A metal fork runs down the front and inner side of the wearer's left shin, and this band keeps the calf in it while he walks; the band carries no pack weight. Measured from the knee's centre, at 195 mm below it, the fork's outer faces lie 61 mm forward and 53 mm toward the other leg. The link that sets the shin's length is a flat bar, 25 mm wide, that slides along the fork's inner side, 3 mm off its outer face; at the shortest setting it reaches up over the band, to 205 mm below the knee's centre. The fork's pad has a welt along the fork's edges, flush with the outer faces, and the band is sewn to it. The calf reaches 59 mm back and 59 mm outward there, and tapers toward the ankle by 8° on its outer side and 5° behind. Calves differ in girth and swell on a march. The wearer closes the band himself, in rain and dust. The need is 50 a year.

Since girth changes during a march, the band is elastic: 1.5 mm thick, cut with a sealed edge. It goes once round the calf and over the outside of the fork, so it draws leg and fork together. Where the fork backs it, it has 1.5 mm to spare under the sliding link. At the shortest setting the link's upper end reaches past the fork's rear edge, where only the calf lies behind the band, and a thick or swollen calf can press it against the bar; this is still to be tried on a thick calf. The seam to the welt keeps the band from slipping down the calf.

It is 110 mm high, from 140 to 250 mm below the knee, which spreads the pull over the calf. A straight strip would gape at its lower edge on a tapering leg, so the pattern is curved, and both edges lie level when it is worn.

The ends lap by about 90 mm at the outer rear corner, over the band's whole height, and close with hook and loop. That place is away from the fork and from the other leg, and the wearer's hand reaches it. The long lap leaves room for thicker calves before the closure gets short.

The model, in FreeCAD:

```python
"""Left calf band."""

import math
import FreeCAD as App
import Part
from FreeCAD import Vector

SHEET = 4.76
THIN = 3.04
END_PLAY = 0.1
KNEE_Z = 480
ANKLE_Z = 80
KNEE_X = 82
ANKLE_X = 44
ANKLE_Y = 10
ANKLE_RISE = 30
FLANGE = 1
KNEE_HALF, KNEE_FRONT, FORK_ROLL = 58, 66, 43
SHIN_HALF = KNEE_HALF + SHEET + END_PLAY + FLANGE
SHIN_RAKE = 3
SHIN_TAPER = 7.6
BAND = 1.5
LAP_GAP = 0.2
CALF_BAND_ENDS = (2, 8)
CALF_BAND_Z, CALF_OUTSIDE, CALF_TAPER, CALF_BACK, CALF_BACK_RAKE, CALF_BAND_ROLLS = (-250, -140), 86, 8, 76, 5, (30, 54)
LINK_THICK = 10
GUIDE_PAD = THIN
LINK_LIFT = SHEET + GUIDE_PAD + LINK_THICK / 2
UP = Vector(0, 0, 1)


def sin(degrees):
    return math.sin(math.radians(degrees))


def cos(degrees):
    return math.cos(math.radians(degrees))


class Bend:
    def __init__(self, flat, centre, along, angle, start, way, length):
        self.flat, self.centre, self.along, self.angle = flat, centre, along, angle
        self.start, self.way, self.length = start, way, length


class Form:
    """Flats joined by rolled bends. A blank is drawn in the plane of flat 0, with the bends unrolled."""

    def __init__(self, place):
        self.flats, self.bends = [place], []

    def bend(self, point, normal, radius):
        """Adds the flat through point that faces normal."""
        flat = self.flats[-1]
        facing = flat.Rotation.multVec(UP)
        along, angle = facing.cross(normal).normalize(), math.degrees(facing.getAngle(normal))
        way = along.cross(facing)
        centre = flat.Base - facing * radius
        centre = centre + way * ((normal.dot(point - centre) - radius) / normal.dot(way))
        bend = Bend(flat, centre, along, angle, flat.inverse().multVec(centre + facing * radius),
                    flat.Rotation.inverted().multVec(way), radius * math.radians(angle))
        self.bends.append(bend)
        self.flats.append(self.rolled(bend, bend.length))
        return self

    def rolled(self, bend, run):
        """Where the blank lies, run mm into a bend."""
        turn = App.Placement(Vector(0, 0, 0), App.Rotation(bend.along, bend.angle * run / bend.length), bend.centre)
        return turn * bend.flat * App.Placement(bend.way * -run, App.Rotation())

    def level(self, height, before, after):
        """The line in the blank that comes to lie at one height, from some mm before the first bend to some mm after the last."""
        first, last = self.bends[0], self.bends[-1]
        stations = [(bend, bend.length * part) for bend in self.bends for part in (0, 0.5, 1)]
        points = []
        for bend, run in [(first, -before), *stations, (last, last.length + after)]:
            place, point = self.rolled(bend, min(max(run, 0), bend.length)), bend.start + bend.way * run
            across = bend.way.cross(UP)
            here, beside = (place.multVec(p).z for p in (point, point + across))
            points.append(point + across * ((height - here) / (beside - here)))
        return points

    def bent_edge(self, curve, spots, bend, lift):
        """An edge of the blank as it lies in a bend."""
        points = []
        for spot in spots:
            p = curve.value(spot)
            points.append(self.rolled(bend, (p - bend.start).dot(bend.way)).multVec(p + UP * lift))
        edge = Part.BSplineCurve()
        edge.interpolate(Points=points, Parameters=spots)
        return edge.toShape()

    def wall(self, curve, start, end, bend):
        """A face square to the sheet along an edge in a bend, 1 mm larger than the sheet all round."""
        spots = [start - 1] + [start + (end - start) * k / 16 for k in range(16)] + [end, end + 1]
        return Part.makeRuledSurface(self.bent_edge(curve, spots, bend, -1), self.bent_edge(curve, spots, bend, BAND + 1))


KNEE = Vector(KNEE_X, 0, KNEE_Z)
ANKLE = Vector(ANKLE_X, ANKLE_Y, ANKLE_Z + ANKLE_RISE)
LINK_SIDE = Vector(-cos(SHIN_TAPER), 0, -sin(SHIN_TAPER))
LINK_DOWN = Vector(sin(SHIN_TAPER), 0, -cos(SHIN_TAPER))


def ear_bend(half):
    """Where the side of a fork that carries the shank link meets the upright plane of its ear."""
    point = ANKLE - LINK_SIDE * LINK_LIFT - KNEE
    return point + LINK_DOWN * ((half - point.x) / LINK_DOWN.x)


SHIN_FRONT = Vector(0, -KNEE_FRONT, 0)
SHIN_FACING = Vector(0, -cos(SHIN_RAKE), -sin(SHIN_RAKE))
SHIN_KINK = ear_bend(-SHIN_HALF - SHEET)


def calf_band_form():
    """Once round the calf and over the fork. Behind the calf its ends lap by 90 mm over their whole height, and close by hook and loop"""
    back, back_facing = Vector(0, CALF_BACK, 0), Vector(0, cos(CALF_BACK_RAKE), -sin(CALF_BACK_RAKE))
    outside, outside_facing = Vector(CALF_OUTSIDE, 0, 0), Vector(cos(CALF_TAPER), 0, -sin(CALF_TAPER))
    lap = BAND + LAP_GAP
    turn = App.Rotation(Vector(0, 1, 0), Vector(0, 0, 1), outside_facing, "ZXY")
    form = Form(App.Placement(outside - outside_facing * lap, turn))
    form.bend(back, back_facing, CALF_BAND_ROLLS[1] - lap)
    form.bend(SHIN_KINK + LINK_SIDE * SHEET, LINK_SIDE, CALF_BAND_ROLLS[0])
    form.bend(SHIN_FRONT + SHIN_FACING * SHEET, SHIN_FACING, FORK_ROLL + SHEET)
    form.bend(outside, outside_facing, FORK_ROLL)
    form.bend(back + back_facing * lap, back_facing, CALF_BAND_ROLLS[1])
    return form


def make_left_calf_band():
    form = calf_band_form()
    low, high = Part.BSplineCurve(), Part.BSplineCurve()
    low.interpolate(Points=form.level(CALF_BAND_Z[0], *CALF_BAND_ENDS))
    high.interpolate(Points=form.level(CALF_BAND_Z[1], *CALF_BAND_ENDS))
    # each bend has a knot at its start, middle and end
    lows, highs = low.getKnots(), high.getKnots()
    pieces = []

    for i, flat in enumerate(form.flats):
        a, b = lows[3 * i], lows[3 * i + 1]
        c, d = highs[3 * i], highs[3 * i + 1]
        outline = Part.Wire([
            low.toShape(a, b),
            Part.LineSegment(low.value(b), high.value(d)).toShape(),
            high.toShape(c, d),
            Part.LineSegment(high.value(c), low.value(a)).toShape(),
        ])
        piece = Part.Face(outline).extrude(UP * BAND)
        piece.Placement = flat
        pieces.append(piece)

    for i, bend in enumerate(form.bends):
        a, b = lows[3 * i + 1], lows[3 * i + 3]
        c, d = highs[3 * i + 1], highs[3 * i + 3]
        # a taller roll of sheet, trimmed to the two edges of the band
        bottom, top = low.value(a), high.value(c)
        rise = (top - bottom).normalize()
        bottom, top = bottom - rise * 30, top + rise * 30
        section = Part.Face(Part.makePolygon([bottom, top, top + UP * BAND, bottom + UP * BAND, bottom]))
        section.Placement = bend.flat
        roll = section.revolve(bend.centre, bend.along, bend.angle)
        away = bend.flat.Rotation.multVec(rise) * 100
        below = form.wall(low, a, b, bend).extrude(away * -1)
        above = form.wall(high, c, d, bend).extrude(away)
        pieces.append(roll.cut(below).cut(above))

    return pieces[0].multiFuse(pieces[1:], 1e-5)


result = make_left_calf_band()
Part.show(result)
```
